- Holds a clear plastic dome on the flange of an underwater housing.
- At depth the water presses the dome on; at the surface this part alone keeps the face O-ring squeezed.
- Datum: the flange's front face. The flange is 124 mm across and has six M3 threads on 58 mm radius, 60° apart.
- The dome's lip is 3 mm thick and 54 mm in radius. Ahead of it the dome's skirt is 46.2 mm in radius at most.
- The camera inside looks straight up and down from 13 mm ahead of the datum, so nothing should stand in that line.
- The plastic must not be drilled or carry screw heads.
- Sea water, 300 pieces a year.

Screws through the dome itself would start cracks, so a stepped ring grips the lip all round and the screws pass outside it. It is turned from 6061 tube, drilled and anodised; 300 a year do not repay a casting tool.

The recess is 54.2 mm in radius and 3.1 mm deep, 0.1 mm more than the lip. The ring comes down on the flange, so that tightening harder does not crush the lip. Without this play, a lip moulded 0.1 mm too thick would hold the ring off the flange and take the screws' whole force. The O-ring, a 2 mm cord in a groove 1.5 mm deep, lifts a 3 mm lip against the ring and is still squeezed by 0.4 mm. The opening of 46.8 mm radius leaves 0.6 mm round the skirt and covers 7.2 mm of the lip.

At 6 mm thick the ring has 2.9 mm over the lip and ends 7 mm short of the camera's axis. Six 3.4 mm holes on 58 mm radius leave about 2 mm of metal on each side, with the rim flush with the flange at 62 mm.

CAD program (CadQuery, mm):

```python
"""Dome ring."""

import cadquery as cq

COLLAR_R = 62
MAIN_BOLT_R = 58
BOLTS = 6
DOME_RING = 6
DOME_R = 46
DOME_LIP_R = 54
DOME_LIP = 3
DOME_LIP_PLAY = 0.1  # the ring comes down on the flange, even over a thick lip
CLEAR = {2: 2.4, 2.5: 2.9, 3: 3.4, 4: 4.5, 5: 5.5}


def plain_rim(r, z0, z1, edge=0.5):
    return [(r - edge, z0), (r, z0 + edge), (r, z1 - edge), (r - edge, z1)]


DOME_RING_BORE = [(DOME_LIP_R + 0.5, 0), (DOME_LIP_R + 0.2, 0.3), (DOME_LIP_R + 0.2, DOME_LIP + DOME_LIP_PLAY), (DOME_R + 0.8, DOME_LIP + DOME_LIP_PLAY), (DOME_R + 0.8, DOME_RING)]

bolt_holes = (
    cq.Workplane("XY")
    .polarArray(MAIN_BOLT_R, 90, 360, BOLTS)
    .circle(CLEAR[3] / 2)
    .extrude(DOME_RING)
)

result = (
    cq.Workplane("XZ")
    .polyline(plain_rim(COLLAR_R, 0, DOME_RING) + DOME_RING_BORE[::-1])
    .close()
    .revolve(360, (0, 0, 0), (0, 1, 0))
    .cut(bolt_holes)
)
```
